- Clamps a wire in a push-in terminal. Origin: axis of a plastic post, 2.6 mm across; x towards the wire, z up.
- Contact face: x 7.4, z −7.7 to −1.3. One side edge has a 0.8 mm inside bend, on opposite sides in left and right clamps.
- Anchor face for the fixed end: x −1.75, z −7.7 to −3.8. A finger must reach that end below the face during assembly.
- Button: tip radius 0.4 mm, centre at x 3.15, z −1.08, moves down 2.15 mm. The spring must return it and stand close behind its stem face at x 1.75.
- Room: 3.5 mm across, x from −2.0, z up to 1.95.
- Pressed, it must clear a 2.4 mm gauge. It must hold 2.5 mm² wire against 50 N; the button may need 30 N.
- Quantity: 4,000,000 a year.

The leg must swing about 27° in a very small room, so the strip is thin, hard 301: 0.3 mm thick and 3.3 mm wide, with 0.1 mm free on each side. It is stamped flat, then formed with 1.45 mm inside radii. The shape given is the installed one; the free spring's legs stand 5° further apart for preload, so its loop turns through 230°, not 235°.

The loop is 2.9 mm inside and leans on the post. Its outside stands 0.15 mm behind the button's stem.

Under the button the leg slopes only 14°, so it lifts the button without wedging it, up to a friction of about 0.35. It then steepens to 37°, so that a pull on the wire makes the edge bite. Both corners of that edge are cut by 0.55 mm to clear the contact's bend, and one spring fits either clamp.

The fixed leg tapers to a heel 1 mm wide, because its bending moment falls off towards the end. The heel runs 0.8 mm below the anchor face, where the finger can hold it.

The part in build123d (millimetres):

```python
"""Leg spring. About the axis of its loop, which lies at x -0.15 from the post's axis, with x running between its legs, 60 degrees below the brief's x. It is sketched as it stands in the right-hand clamp."""

from math import cos, radians, sin
from build123d import *

BAR_T = 1
CAGE_IN = 9.55
CAGE_OUT = 20.7
CONTACT_X = CAGE_OUT - BAR_T
POST_X = 12.3
POST_D = 2.6
SPRING_T, SPRING_R = 0.3, 1.45
SPRING_SLOPE = 60  # of the line between its two legs
SPRING_W = 3.3
ARM, ARM_SLOPE = 0.55, 80
PEDAL, PEDAL_SLOPE = 1.9, 14  # nearly level under the button, so that it lifts the button without wedging it
LEG_SLOPE = 37  # steeper again, so that the edge bites
NECK, NECK_SLOPE = 0.7, 25
BACK_SLOPE, HEEL, HEEL_W = 128, 1.2, 1  # the fixed leg tapers evenly from the loop to a heel that lies on the anchor face
EDGE_CHAMFER = 0.55  # clears the bend beside the contact face; on both corners, as one spring serves both clamps
SPRING_MID = SPRING_R + SPRING_T / 2
LOOP_X = POST_X + POST_D / 2 - SPRING_R  # the loop leans on its post, so no play eats the preload
HEEL_X, GRIP_X = CAGE_IN + BAR_T + SPRING_T / 2 - LOOP_X, CONTACT_X - LOOP_X
arm, pedal, leg, neck, back = map(radians, (ARM_SLOPE, PEDAL_SLOPE, LEG_SLOPE, NECK_SLOPE, BACK_SLOPE))
KNEE_X = SPRING_MID * (2 * sin(arm) - sin(pedal)) + ARM * cos(arm)
LEG = (GRIP_X - KNEE_X - PEDAL * cos(pedal) - SPRING_MID * (sin(leg) - sin(pedal)) - SPRING_T / 2 * sin(leg)) / cos(leg)
BACK = (HEEL_X - NECK * cos(neck) - SPRING_MID * (2 * sin(back) - 2 * sin(neck) - 1)) / cos(back)
HEEL_Z = 2 * SPRING_MID * (cos(back) - cos(neck)) - NECK * sin(neck) - BACK * sin(back) - HEEL
TAPER_SLOPE = 135  # where on the loop the strip reaches its full width
TAPER_Z = -SPRING_MID * cos(radians(TAPER_SLOPE))
BETWEEN_LEGS = 1.2  # an x that the fixed leg does not reach
SPRING_STEPS = [(HEEL, 90 - BACK_SLOPE), (BACK, BACK_SLOPE - NECK_SLOPE), (NECK, NECK_SLOPE - ARM_SLOPE - 180),
                (ARM, ARM_SLOPE - PEDAL_SLOPE), (PEDAL, PEDAL_SLOPE - LEG_SLOPE), (LEG, 0)]


def strip(start, heading, steps, radius, thickness):
    """Section of a strip bent to that inside radius: each step is a straight length and the angle of the bend after it."""
    at, way = Vector(start), Vector(1, 0).rotate(Axis.Z, heading)
    with BuildSketch() as face:
        with BuildLine() as centre:
            for length, angle in steps:
                if length:
                    at = Line(at, at + way * length) @ 1
                if angle:
                    at = JernArc(at, way, radius + thickness / 2, angle) @ 1
                    way = way.rotate(Axis.Z, angle)
        trace(centre.wire(), thickness)
    return face.sketch


side, end = (plane.rotated((0, -SPRING_SLOPE, 0)) for plane in (Plane.XZ, Plane.YZ))
with BuildPart() as spring:
    with BuildSketch(side):
        add(strip((HEEL_X, HEEL_Z), 90, SPRING_STEPS, SPRING_R, SPRING_T))
    extrude(amount=SPRING_W / 2, both=True)
    chamfer(spring.faces().sort_by(Axis.X)[-1].edges().sort_by(SortBy.LENGTH)[:2], EDGE_CHAMFER)
    with BuildSketch(end.offset(BETWEEN_LEGS)):
        Polygon((HEEL_W / 2, HEEL_Z + HEEL), (HEEL_W / 2, HEEL_Z), (SPRING_W, HEEL_Z), (SPRING_W / 2, TAPER_Z), align=None)
        mirror(about=Plane.YZ)
    extrude(amount=-3 * SPRING_MID, mode=Mode.SUBTRACT)

result = spring.part
```
